This is the upper leg of a small toy figure that sits in a cockpit. One shape for both sides, 40,000 a year.

Datum: hip axis, in the leg's middle plane; x points to the knee. The torso's hip lug, 3 in radius, ends 3.1 inboard. From it a pin comes through the leg: 3.25 across for its first 3.5 mm, then sprung to 3.38, with barbs that catch 6.3 from the lug. The other leg's middle plane is 9.2 away, so the legs share that width. The knee's axis is at x = 20.2. The shin has a fork 2.8 wide with a pin of 3.08 across it, flattened to 2.6. The flats line up for entry when the knee is bent 90°. The shin is stopped straight by your end face at x = 16.9. Both joints hold by friction.

The legs have 9.2 mm each between their middle planes, so 8.2 leaves 1 mm between them. At that width the leg overlaps the torso's lug. The full width therefore starts 3.8 mm from the hip axis, 0.8 clear of the lug. Round the axis there is only an eye 6 mm wide, which sits between lug and barbs with 0.3 to spare. Its hole is 3.3, so only the pin's sprung end grips.

At the knee a tongue 2.6 thick carries an open eye of 3.0. Its throat is 2.4: the pin's flats spread each jaw by 0.1 on entry, and once turned the pin is caught by 0.34 a side. A 2 mm slit behind the eye lets the jaws spring.

The leg is ABS, 6 mm high, and cored from below to 1.5 mm walls so that it doesn't sink. At its full width the core starts only at x = 5, which alone would leave 3.35 mm solid behind the hip's hole, and the leg could sink there. A step 3 mm wide therefore reaches on to x = 3.15 under the same roof, and leaves 1.5 mm to the hole and to each side of the eye. In the injection mould one slide forms both eyes.

CAD program (FreeCAD, mm):

```python
"""Thigh. The origin is the brief's, but here the leg points to -x: the knee's axis is at x = -20.2. z is up."""

import math

import FreeCAD as App
import Part
from FreeCAD import Vector

GRID = 15
HALF = GRID / 2
WALL = 1.5
DRAFT = 0.6
JOINT_D = 3  # the knee's eye; its pin is 0.08 larger
JOINT_GAP = 0.1
HIP_EYE_W = 6
SNAP_D = 3.3
THROAT, SLIT = 2.4, 2  # a tongue's eye is open, and catches its pin by 0.34 a jaw
LEG_W, LEG_T, THIGH_END, THIGH_L = 8.2, 6, 16.9, 20.2
KNEE_TONGUE_T = 2.6


def coring(x0, x1, width, roof):
    # A pocket in a limb's underside, which opens out downward
    def section(z, grow):
        y = width / 2 + grow
        return Part.makePolygon([
            Vector(x0 - grow, -y, z),
            Vector(x1 + grow, -y, z),
            Vector(x1 + grow, y, z),
            Vector(x0 - grow, y, z),
            Vector(x0 - grow, -y, z),
        ])

    spread = HALF * math.tan(math.radians(DRAFT))
    return Part.makeLoft([section(roof, 0), section(roof - HALF, spread)], True, True)


def round_ended(eye, root, width, thickness):
    """An upright plate from x = root, with a round end about x = eye."""
    r, y = width / 2, -thickness / 2
    tip = eye + r if eye > root else eye - r
    top, bottom = Vector(eye, y, r), Vector(eye, y, -r)
    root_top, root_bottom = Vector(root, y, r), Vector(root, y, -r)
    outline = Part.Wire([
        Part.Arc(bottom, Vector(tip, y, 0), top).toShape(),
        Part.LineSegment(top, root_top).toShape(),
        Part.LineSegment(root_top, root_bottom).toShape(),
        Part.LineSegment(root_bottom, bottom).toShape(),
    ])
    return Part.Face(outline).extrude(Vector(0, thickness, 0))


def cross_hole(x, d, length):
    return Part.makeCylinder(d / 2, length, Vector(x, -length / 2, 0), Vector(0, 1, 0))


def tongue(root, pivot, width, thickness):
    """A limb's tongue, with the open eye that clips onto the next limb's pin."""
    y = -thickness / 2
    mouth = [(0, THROAT / 2), (-JOINT_D / 2, THROAT / 2), (-width / 2, JOINT_D / 2 + JOINT_GAP)]
    mouth += [(x, -z) for x, z in reversed(mouth)]
    points = [Vector(x - pivot, y, z) for x, z in mouth]
    throat = Part.Face(Part.makePolygon(points + points[:1])).extrude(Vector(0, thickness, 0))

    slit = Part.makeBox(pivot - root, thickness, SLIT, Vector(-pivot, y, -SLIT / 2))
    slit = slit.makeFillet(SLIT / 3, [e for e in slit.Edges if e.BoundBox.YLength > thickness / 2])

    plate = round_ended(-pivot, -root + 0.5, width, thickness)
    return plate.cut(cross_hole(-pivot, JOINT_D, thickness)).cut(throat).cut(slit)


def leg_coring(start, end):
    return coring(-end, -start, LEG_W - 2 * WALL, LEG_T / 2 - WALL)


THIGH_CORING = (LEG_T / 2 + 2, THIGH_END - WALL)

thigh = Part.makeBox(THIGH_END - LEG_T / 2 - 0.8, LEG_W, LEG_T, Vector(-THIGH_END, -LEG_W / 2, -LEG_T / 2))
hip = round_ended(0, -LEG_T, LEG_T, HIP_EYE_W).cut(cross_hole(0, SNAP_D, HIP_EYE_W))
thigh = thigh.fuse(hip)
thigh = thigh.fuse(tongue(THIGH_END, THIGH_L, LEG_T, KNEE_TONGUE_T)).removeSplitter()
thigh = thigh.cut(leg_coring(*THIGH_CORING))
# A narrow step, which overlaps the core and reaches on toward the hip's hole
thigh = thigh.cut(coring(-LEG_T, -SNAP_D / 2 - WALL, HIP_EYE_W - 2 * WALL, LEG_T / 2 - WALL))

result = thigh.removeSplitter()
Part.show(result)
```
